A gesturing robot's forearm is a flat-sided box. This cover rounds off its left side; both arms use the same piece, 40 a year. The datum is the elbow's axis, which runs along x, with y backward and z up.

Neighbours:
- The forearm's side wall is at x 21. The forearm is 46 mm deep, from y -5 to 41, and ends at the wrist at z -86, where the hand begins. Behind the elbow its top slopes from z -1 at y 18 down to z -7 at y 41.
- A 3 mm lug stands out from the wall, from z -79 to -76, out to x 30.5. It has two 3.4 mm holes at x 26.5, y 11 and 25, for 2.9 x 9.5 tapping screws from below.
- A round elbow cap of 19 mm radius turns about the axis and must not rub.

The cover should stand out no more than 20 mm. It sees only touch, indoors, and no screw may show from the side.

A domed shell at 40 a year does not pay for a mould, so it is sintered in PA12 powder, dome up, and painted.

The dome is half an ellipse, 16 mm high over the forearm's full 46 mm depth, with a 2 mm wall. Its upper end is cut round the elbow at 19.6 mm radius, which leaves 0.6 mm to the turning cap.

The screws go in from the wrist, so that end stays open and the outside has no holes. Just above the lug a solid block, 21 mm wide and 9 thick, fills the middle of the shell and rests on it. It has two 2.3 mm pilot holes right through. A 9.5 mm screw passes the 3 mm lug and cuts 6.5 mm of thread.

The shell ends at z -85.5, half a millimetre short of the forearm's own end, so it does not touch the hand.

CAD program (CadQuery, mm):

```python
"""Forearm cover left."""

import cadquery as cq

PILOT = {2.2: 1.7, 2.9: 2.3}  # for thread-forming screws in nylon
SERVO_THICK = 36
ARM_WALL = 2
SIDE_WALL = 3
ELBOW_OFFSET = 18
ELBOW_R = 19
FORE_T = 46
FORE_L = 86
FORE_DOME = 16
WRIST_GAP = 0.5
FORE_HEEL = 7
FORE_HALF = SERVO_THICK / 2 + SIDE_WALL
FORE_LUG_Z = -76
FORE_SCREW = (26.5, 7)
CAP_GAP = 0.6

FORE_BACK = ELBOW_OFFSET + FORE_T / 2
FORE_SCREWS = [(FORE_SCREW[0], ELBOW_OFFSET + way * FORE_SCREW[1]) for way in (-1, 1)]


def fore_dome(wall):
    dome = (
        cq.Workplane("XY")
        .center(FORE_HALF, ELBOW_OFFSET)
        .ellipse(FORE_DOME - wall, FORE_T / 2 - wall)
        .extrude(WRIST_GAP - FORE_L - wall)
    )
    top = (
        cq.Workplane("YZ")
        .polyline([
            (-FORE_T, -1 - wall),
            (ELBOW_OFFSET, -1 - wall),
            (FORE_BACK - wall, -FORE_HEEL - wall),
            (FORE_T, -FORE_HEEL - wall - 1),
            (FORE_T, 1),
            (-FORE_T, 1),
        ])
        .close()
        .extrude(3 * FORE_HALF, both=True)
    )
    elbow = cq.Workplane("YZ").circle(ELBOW_R + CAP_GAP + wall).extrude(3 * FORE_HALF, both=True)
    return dome.cut(top).cut(elbow)


outer = fore_dome(0).cut(
    cq.Workplane("YZ", origin=(FORE_HALF, 0, 0))
    .rect(4 * FORE_L, 4 * FORE_L)
    .extrude(-2 * FORE_DOME)
)

lug = cq.Workplane("XY", origin=(FORE_HALF, ELBOW_OFFSET, FORE_LUG_Z)).box(
    3 * FORE_DOME, 2 * FORE_SCREW[1] + 7, 9, centered=(True, True, False)
)
inner = fore_dome(ARM_WALL).cut(lug)

screws = (
    cq.Workplane("XY", origin=(0, 0, FORE_LUG_Z))
    .pushPoints(FORE_SCREWS)
    .circle(PILOT[2.9] / 2)
    .extrude(9)
)

result = outer.cut(inner).cut(screws)
```
